In a wire grill basket that turns in an oven at 230 °C, this piece supports the floor from below and holds up both side walls, four to a basket and 200,000 a year. Taking y from the basket's middle and z from its underside, eight 2 mm floor wires lie on it with their middles at z = 2.7 mm and y out to ±54.95 mm; five 2 mm rails a side lie against the inside of the wall, from y = ±65.9 mm at z = 7.5 mm to ±67.0 mm at z = 37.5 mm; and a 2.5 mm rim wire lies inside it at y = ±67 mm and z = 45.5 mm. All are stainless and are resistance welded with 0.3 mm of sink, and up to 5 N of food may rest on one piece.

The floor wires want a straight support and the rails want posts, so I bend one wire as a U that gives both. The rails' positions lie on a line that leans outward 2°, and the legs follow it, from y = ±67.4 mm at the floor to ±69.0 mm at the tips.

With 5 N spread over about 135 mm the moment is 84 N·mm, which is 107 MPa in 2 mm wire. The welds soften the wire locally, but annealed 304 still yields only at about 120 MPa at 230 °C. I choose 304 so that all the crossings join like metals.

The bends have a 3 mm radius to the middle of the wire. They end below the lowest rail and outside the last floor wire, so every weld is on a straight. The tips stand 0.5 mm above the rim's middle. The piece is cut and bent from coil, and its ends are chamfered 0.3 mm.

The part in CadQuery (millimetres):

```python
"""Cross wire. It is drawn along x, which is the basket's y; z is from the basket's underside."""

from math import cos, radians, sin, tan
import cadquery as cq

FRAME_D = 2.5  # rim and lid frame
WIRE_D = 2  # floor, walls and the lid's grid
SETDOWN = 0.3  # resistance welding melts crossed pieces this far into each other; they are drawn overlapping
BEND_R = 3  # all bend radii are to the middle of the wire
OVERHANG = 1  # of a wire's end past its last weld; half of it at the rim
END_CHAMFER = 0.3
RIM_Y = 67
RIM_Z = 45.5
POST_LEAN = 2
TIP_Z = RIM_Z + OVERHANG / 2
CROSS_Z = WIRE_D / 2
ON_RIM = (WIRE_D + FRAME_D) / 2 - SETDOWN


def post_y(z):
    return RIM_Y + ON_RIM - (RIM_Z - z) * tan(radians(POST_LEAN))


lean = radians(POST_LEAN)
setback = BEND_R * tan(radians(90 - POST_LEAN) / 2)  # from a corner to the ends of its bend

tip_x = post_y(TIP_Z)
floor_x = post_y(CROSS_Z) - setback
bend_x = post_y(CROSS_Z) + setback * sin(lean)
bend_z = CROSS_Z + setback * cos(lean)

path = (
    cq.Workplane("XZ")
    .moveTo(tip_x, TIP_Z)
    .lineTo(bend_x, bend_z)
    .tangentArcPoint((floor_x, CROSS_Z), relative=False)
    .lineTo(-floor_x, CROSS_Z)
    .tangentArcPoint((-bend_x, bend_z), relative=False)
    .lineTo(-tip_x, TIP_Z)
    .wire()
)

tip_plane = cq.Plane(
    origin=(tip_x, 0, TIP_Z), xDir=(0, 1, 0), normal=(-sin(lean), 0, -cos(lean))
)

result = (
    cq.Workplane(tip_plane)
    .circle(WIRE_D / 2)
    .sweep(path)
    .faces("%PLANE")
    .edges()
    .chamfer(END_CHAMFER)
)
```
